Six of these join the base and the deck of a small indoor robot, so 600 are needed a year. The two plates face each other 96 mm apart; each has a seat 10 mm across and 2 mm deep, with a 6.6 mm hole through the remaining 8 mm below and 4 mm above. On four of the six, a ball bush for a 10 mm shaft, 55 mm long, slides through 12 mm of travel with a sprung wheel. If the robot leans with its whole weight on one wheel, the bush passes up to 5 N m into the part.

Balls running directly on a shaft need a hard, ground surface; soft steel or aluminium would soon be grooved. I therefore take 10 mm linear shafting, induction hardened and ground to g6 as sold, and leave its diameter alone. The two posts without a bush are the same piece, so there is one item to stock.

The length is 96 + 2 × 2 = 100 mm, faced on the lathe, so that both ends bottom in their seats and set the plates' distance. The seats locate the post, and the screws only clamp.

Each end has an M6 thread, 14 deep, in the soft core; hardening reaches only the skin. This takes 12 mm of screw with 2 to spare. The edges are bevelled 0.3 to enter seats and bush.

At 5 N m the bending stress is at most 5,000 / 85 = 59 MPa, even where a thread hollows the post.

The model, in build123d:

```python
"""Post."""

from build123d import *

UP = (0, 0, 1)
DOWN = (0, 0, -1)
PITCH = {3: 0.5, 4: 0.7, 5: 0.8, 6: 1}  # ISO metric coarse threads
BEVEL = 0.3  # lead-in of turned shoulders and bores, and the break on cut edges
CHASSIS_Z = 34
CHASSIS_T = 10
CHASSIS_TOP = CHASSIS_Z + CHASSIS_T
POST_D = 10
POST_SEAT = 2
DECK_Z = 140


def facing(point, way=UP, x=None):
    """A place at point whose z axis looks that way."""
    return Plane(point, x_dir=x, z_dir=way).location


def rod(d, z0, z1, mode=Mode.ADD):
    with Locations((0, 0, (z0 + z1) / 2)):
        Cylinder(d / 2, abs(z1 - z0), mode=mode)


def bore(d, z0, z1):
    rod(d, z0, z1, Mode.SUBTRACT)


def tapped(size, depth):
    """A blind thread down from z = 0; its core hole goes three pitches deeper."""
    bore(size, 0, -depth)
    bore(size - PITCH[size], 0, -depth - 3 * PITCH[size])


def stepped(z, steps, hollow=False):
    """The (radius, z) outline of a turned shape that starts at z, from steps of (diameter, end); standing corners are bevelled."""
    points, out = [], -1 if hollow else 1
    for k, (d, end) in enumerate(steps):
        for at, way, other in ((z, 1, k - 1), (end, -1, k + 1)):
            drop = out * (d - steps[other][0]) / 2 if 0 <= other < len(steps) else 1
            points += [(d / 2 - out * BEVEL, at), (d / 2, at + way * BEVEL)][::way] if drop > BEVEL else [(d / 2, at)]
        z = end
    return points


def turned(outside, inside=None):
    """Revolves an outside outline, and a bore if there is one, about z."""
    with BuildSketch(Plane.XZ) as half:
        Polygon(*outside, *(inside[::-1] if inside else [(0, outside[-1][1]), (0, outside[0][1])]), align=None)
    revolve(half.sketch, Axis.Z)


POST_L, POST_THREAD = DECK_Z - CHASSIS_TOP + 2 * POST_SEAT, 14
POST_FIT = POST_D - 0.01  # linear shafting, g6
POST_OUT = stepped(0, [(POST_FIT, POST_L)])

with BuildPart() as post:
    turned(POST_OUT)
    with Locations(facing((0, 0, POST_L)), facing((0, 0, 0), DOWN)):
        tapped(6, POST_THREAD)

result = post.part
```
